- Job: a fixed stop on the upright shaft of a small electric outboard. One limits how deep the motor can be lowered, the other how far it can be raised.
- Shaft: aluminium tube, 24 mm outside, 2.5 mm wall. At the upper stop, a keyway 5.1 mm wide and 1.3 mm deep runs down its back.
- The upper stop lands on a flat collar of 38 mm outside diameter. The lower one meets the end of a plastic sleeve, 24.5 mm bore and 33.4 mm outside.
- Both must be movable along the shaft during set-up, with a hand tool.
- Load: the drive's weight, about 45 N, let go by hand, or a firm pull upwards.
- At least 50 mm of shaft is free for each.
- Fresh water, sand and sun.
- 100 a year.

The stop has to slide on a 24 mm tube, lock anywhere and meet two flat faces squarely. A turned ring with a slit and a clamping screw does all of that. The bore is 24.2 mm, so it slides by hand without tilting much. At 45 mm outside it covers both the 38 mm collar and the 33.4 mm sleeve. It also leaves a wall of (45 - 24.2) / 2 = 10.4 mm, enough for an M6 x 16 cap screw across the slit, whose head stands 3 mm proud of the ring.

A plain ring with a single M6 set screw, turned away from the keyway so that it bears on full wall, would be simpler. Tightened to 3 N m, the screw presses with about 3 / (0.2 x 0.006) = 2,500 N, and friction of 0.2 at its tip and at the bore opposite holds 2 x 0.2 x 2,500 = 1,000 N. That is enough for 45 N at rest and for a firm pull, but not for a drop. Let go at the top of its 160 mm travel, the drive lands with 45 x 0.16 = 7.2 J, and if the hull doesn't soak that up, a plain upper ring slips about 7 mm along the shaft. So the stop is a split ring, closed by an M6 screw across a 2 mm slit at mid-height of its 16 mm, and the same ring serves above and below. At 5 N m the screw pulls with 4,200 N. About 1,300 N of that bends the ring shut over its 0.2 mm of play, and the rest grips with about 2 x pi x 0.2 x 2,900 = 3,600 N, which keeps the slip to 7.2 / 3,600 = 2 mm. The slit is turned away from the keyway, which leaves 2.5 - 1.3 = 1.2 mm of the shaft's wall. There the clamp squeezes the shaft with 2,900 / (16 x 1.2) = 150 MPa, and 6061-T6 yields at 240 MPa. The edges of one face have 0.6 mm chamfers, which help the ring onto the shaft.

6061-T6 turns easily, takes the thread and matches the shaft, so there is no steel against aluminium over the ring's whole bore. Black anodising protects it in water.

The part in OpenSCAD (millimetres):

```openscad
// Stop collar.

$fn = 96;

stop_d = 45;
stop_h = 16;
stop_bore = 24.2;
stop_chamfer = 0.6;
slit = 2;
// an M6 x 16 cap screw closes the slit; its head's seat lies so far from the slit's middle
screw_y = 17;
screw_d = 6;
screw_hole = 6.6;
screw_seat = 7;
screw_recess_d = 11;
eps = 0.01;

// A pipe with both edges of its upper end chamfered
module pipe(d, wall, length, chamfer) {
    r = d / 2;
    bore_r = r - wall;
    rotate_extrude()
        polygon([
            [bore_r, 0],
            [r, 0],
            [r, length - chamfer],
            [r - chamfer, length],
            [bore_r + chamfer, length],
            [bore_r, length - chamfer]
        ]);
}

difference() {
    pipe(stop_d, (stop_d - stop_bore) / 2, stop_h, stop_chamfer);

    translate([-slit / 2, 0, -eps])
        cube([slit, stop_d, stop_h + 2 * eps]);

    translate([0, screw_y, stop_h / 2]) rotate([0, 90, 0]) {
        cylinder(d = screw_d, h = stop_d, center = true);  // M6, tapped beyond the slit
        cylinder(d = screw_hole, h = stop_d);  // clear on the head's side
        translate([0, 0, screw_seat])
            cylinder(d = screw_recess_d, h = stop_d);
    }
}
```
